A rod swings in a fork on a pin that enters from one side. On the other side, something must fill the gap between pin and fork and clamp the bearings. 500 a year.

All distances are from the middle of the rod's eye, on that other side:
- The bearing's inner ring ends at 22 mm.
- A 45 × 62 × 8 mm lip seal sits in the eye from 23 to 31 mm.
- The fork's cheek is bored to 45 mm, from 35 to 54 mm, and nothing may stand out beyond it but a screw head.
- The pin is 34.98 mm across and ends at 42 mm, with an M10 thread in its end.
- Clamping force about 40 kN; the cheek also takes 5 kN from the rod.
- The part goes in from outside, after the seal.

One part can do all three jobs if it is shaped like a cup over the pin's end. Outside it is 44.98 mm, so it slides in the cheek, supports the pin there and serves as the seal's running surface. Its leading edge is a cone 2.6 mm long that lifts the lip.

The cup runs from 22 to 54 mm. Its 35.04 mm pocket ends at 44 mm, 2 mm beyond the pin. That gap matters: the M10 screw pulls the cup on to the inner ring, and never on to the pin.

The floor is 10 mm thick with an 11 mm hole. Under the screw's 16 mm head it shears at 40,000 / (π × 16 × 10) = 80 MPa, and the narrow end ring sees about 110 MPa. Bending asks more: between head and wall the floor carries 40,000 × (17.5 − 6.75) / π = 137,000 N mm across its diameter, where 2 × 12 × 10² / 6 = 400 mm³ resist it. That is 340 MPa on average and more at the hole's rim, but the pull is steady. Tempered 42CrMo4, which yields at about 650 MPa, suits both that and the seal. It is turned, ground and blackened.

The model, in build123d:

```python
"""Root sleeve. The middle of the eye is z = 0, and the brief's distances run toward -z."""

from typing import NamedTuple
from build123d import *

GROUND_PLAY, PILOT_PLAY = 0.02, 0.04  # of ground journals, and of small pilots
CLEARANCE = {4: 4.5, 5: 5.5, 6: 6.6, 8: 9, 10: 11, 12: 13.5, 16: 17.5, 20: 22}


class Ring(NamedTuple):
    """Screws of one size on a pitch circle."""
    size: int
    circle: float
    angles: tuple


def evenly(count, first=0):
    return tuple(first + 360 * k / count for k in range(count))


class Bearing(NamedTuple):
    """ISO 355 taper roller bearing, whose cone is as wide as the whole, and the lip seal beside it."""
    number: int
    bore: int
    outer: int
    width: int
    grams: int
    seal_bore: int
    seal_outer: int
    seal_width: int
    seal_gap: int  # between bearing and seal

    @property
    def seal(self):
        return self.seal_bore, self.seal_outer, self.seal_width


ROD_BEARING = Bearing(32007, 35, 62, 18, 220, 45, 62, 8, 1)
RIB = 8
SHORT_LEAD = (1.5, 2.6)


class Clevis(NamedTuple):
    """A flanged pin through a fork; distances are from the middle of the eye."""
    bearing: Bearing
    gap: int
    left: int
    right: int
    flange: tuple
    screws: Ring
    end_thread: int


ROD_CLEVIS = Clevis(ROD_BEARING, 35, 56, 54, (88, 6), Ring(6, 68, evenly(6)), 10)


def half_section(*points):
    """Half the section of a round piece, through (radius, z) or (radius, z, chamfer); a chamfer may be (height, length)."""
    corners = []
    for before, point, after in zip(points[-1:] + points[:-1], points, points[1:] + points[:1]):
        here, corner = Vector(point[:2]), point[2] if len(point) > 2 else 0
        height, length = corner if isinstance(corner, tuple) else (corner, corner)
        corners += [here + (Vector(p[:2]) - here).normalized() * (length if p[0] == point[0] else height) for p in (before, after)] if corner else [here]
    return Face(Wire.make_polygon([c for k, c in enumerate(corners) if (c - corners[k - 1]).length > 1e-6]))


def journals(bearing):
    """Ground radii, for the inner ring and for the seal."""
    return (bearing.bore - GROUND_PLAY) / 2, (bearing.seal_bore - GROUND_PLAY) / 2


clevis = ROD_CLEVIS

b, end = clevis.bearing, -clevis.right
top, outer, inner = -RIB / 2 - b.width, journals(b)[1], (b.bore + PILOT_PLAY) / 2
with BuildPart() as sleeve:
    with BuildSketch(Plane.XZ):
        add(half_section((CLEARANCE[clevis.end_thread] / 2, end), (outer, end, 1), (outer, top, SHORT_LEAD), (inner, top, 0.5), (inner, end + 10),
            (CLEARANCE[clevis.end_thread] / 2, end + 10)))
    revolve(axis=Axis.Z)

result = sleeve.part
```
